The stationary ring of a sealed ball bearing swivels 3 degrees in a spherical seat of 52 mm. Take the ball row's plane as datum. The seat reaches 7.8 mm to each side and has a grease groove 2.5 mm wide centred at 4.7 mm on one side. From the other side two opposite loading slots, 26 mm wide at the row, cut the seat to 0.5 mm past the row; the bearing goes in through them edge first and is then swung into line. Nine balls of 7.938 mm run on a 38.5 mm pitch circle, with 0.02 mm clearance in the bearing, in a cage 42.5 mm across. On each side a seal cup, 44.8 mm across, is laid in with its floor at 6.3 mm; its rim is then rolled out to 46 mm and 1.5 mm high. A spinning rim of 44 mm reaches in to 7.5 mm. A 1.6 mm rivet, 2 mm long, must stand on the sphere 9.5 degrees off the row on the side away from the grease groove, in one of the slots and 10 degrees off its middle, to stop the ring from creeping. The load is 7.85 kN radial and 1.5 kN thrust. Yearly need: 100,000.

Rolling contact under 7.85 kN calls for 100Cr6, hardened through and ground. The ring is turned from annealed tube, and both holes are drilled while it is soft.

It is 17 mm wide, so its sphere covers the seat to 7.65 mm each side. The raceway's radius is 0.52 of the ball's diameter, 4.13 mm. Its sides take the thrust. The 43.5 mm bore clears the cage by 0.5 mm.

At 6.3 mm a shoulder stops each seal cup. A groove of 46 mm takes the rolled rim behind a 45 mm mouth, which also leaves the spinning rim 0.5 mm of gap.

The 1.6 mm grease hole just fits between raceway and shoulder, with 0.74 and 0.8 mm of metal beside it. At full tilt it shifts 26 x sin 3° = 1.36 mm, so its mouth is countersunk to 2.8 mm to stay open to the groove. The rivet's hole is blind, 1.6 mm deep and square to the sphere.

CAD program (CadQuery, mm):

```python
"""Outer ring."""

from math import sqrt
import cadquery as cq

SPHERE_D = 52
GREASE_Z = 4.7
OUTER_W, OUTER_FACE, OUTER_MOUTH = 17, 48, 45
OUTER_BORE, SEAL_Z, SEAL_GROOVE_D, SEAL_GROOVE_W = 43.5, 6.3, 46, 1.5
BALL_D = 7.938
PITCH_D = 38.5
PLAY = 0.02
RACE_R = 0.52 * BALL_D
OUTER_RACE = (PITCH_D + BALL_D) / 2 + PLAY / 4 - RACE_R
FEED_D, FEED_MOUTH, FEED_ANGLE = 1.6, 2.8, -90  # grease hole; its countersink keeps it open to the groove at full tilt
PIN_D, PIN_DEPTH = 1.6, 1.6  # the stop pin's blind hole, square to the sphere
PIN_ANGLE, PIN_LEAN = -10, 9.5  # its head is off the middle of a loading slot, and trails as the bearing is swung in


def turn(axis, angle):
    """A turn about an axis through the origin."""
    return cq.Location((0, 0, 0), axis, angle)


def radial(angle, r, z):
    """The place at radius r and height z whose own z points away from the axis."""
    return turn((0, 0, 1), angle) * cq.Location((r, 0, z)) * turn((0, 1, 0), 90)


FEED = radial(FEED_ANGLE, sqrt(SPHERE_D ** 2 / 4 - GREASE_Z ** 2), GREASE_Z)
PIN_SEAT = turn((0, 0, 1), PIN_ANGLE) * turn((0, 1, 0), PIN_LEAN) * radial(0, SPHERE_D / 2, 0)


def turned(points):
    """A solid turned about z from its half profile."""
    return cq.Workplane("XZ").polyline(points).close().revolve(360, (0, 0), (0, 1)).val()


def drilled(d, depth):
    """A blind hole below z = 0, with the drill's point."""
    return turned([(0, 0), (d / 2, 0), (d / 2, -depth), (0, -depth - 0.3 * d)])


def countersunk(d, mouth, depth):
    """A hole below z = 0 with a 90 degree countersink."""
    return turned([(0, 0), (mouth / 2, 0), (d / 2, (d - mouth) / 2), (d / 2, -depth), (0, -depth)])


# where the 45 degree chamfers meet the sphere, and the race meets the bore
CHAMFER_SUM = (OUTER_FACE + OUTER_W) / 2
EDGE_Z = (CHAMFER_SUM - sqrt(SPHERE_D ** 2 / 2 - CHAMFER_SUM ** 2)) / 2
EDGE_R = CHAMFER_SUM - EDGE_Z
RACE_Z = sqrt(RACE_R ** 2 - (OUTER_BORE / 2 - OUTER_RACE) ** 2)

# bore, seal groove, mouth, face and chamfer of the upper half
upper = [
    (OUTER_BORE / 2, RACE_Z),
    (OUTER_BORE / 2, SEAL_Z),
    (SEAL_GROOVE_D / 2, SEAL_Z),
    (SEAL_GROOVE_D / 2, SEAL_Z + SEAL_GROOVE_W),
    (OUTER_MOUTH / 2, SEAL_Z + SEAL_GROOVE_W),
    (OUTER_MOUTH / 2, OUTER_W / 2),
    (OUTER_FACE / 2, OUTER_W / 2),
    (EDGE_R, EDGE_Z),
]
lower = [(x, -z) for x, z in reversed(upper)]

ring = (
    cq.Workplane("XZ")
    .polyline(upper)
    .threePointArc((SPHERE_D / 2, 0), lower[0])
    .polyline(lower[1:], includeCurrent=True)
    .threePointArc((OUTER_RACE + RACE_R, 0), upper[0])
    .close()
    .revolve(360, (0, 0), (0, 1))
)

feed = countersunk(FEED_D, FEED_MOUTH + 1, (SPHERE_D - PITCH_D) / 2)
ring = ring.cut(cq.Workplane(obj=feed.moved(FEED * cq.Location((0, 0, 0.5)))))
ring = ring.cut(cq.Workplane(obj=drilled(PIN_D, PIN_DEPTH).moved(PIN_SEAT)))

result = ring
```
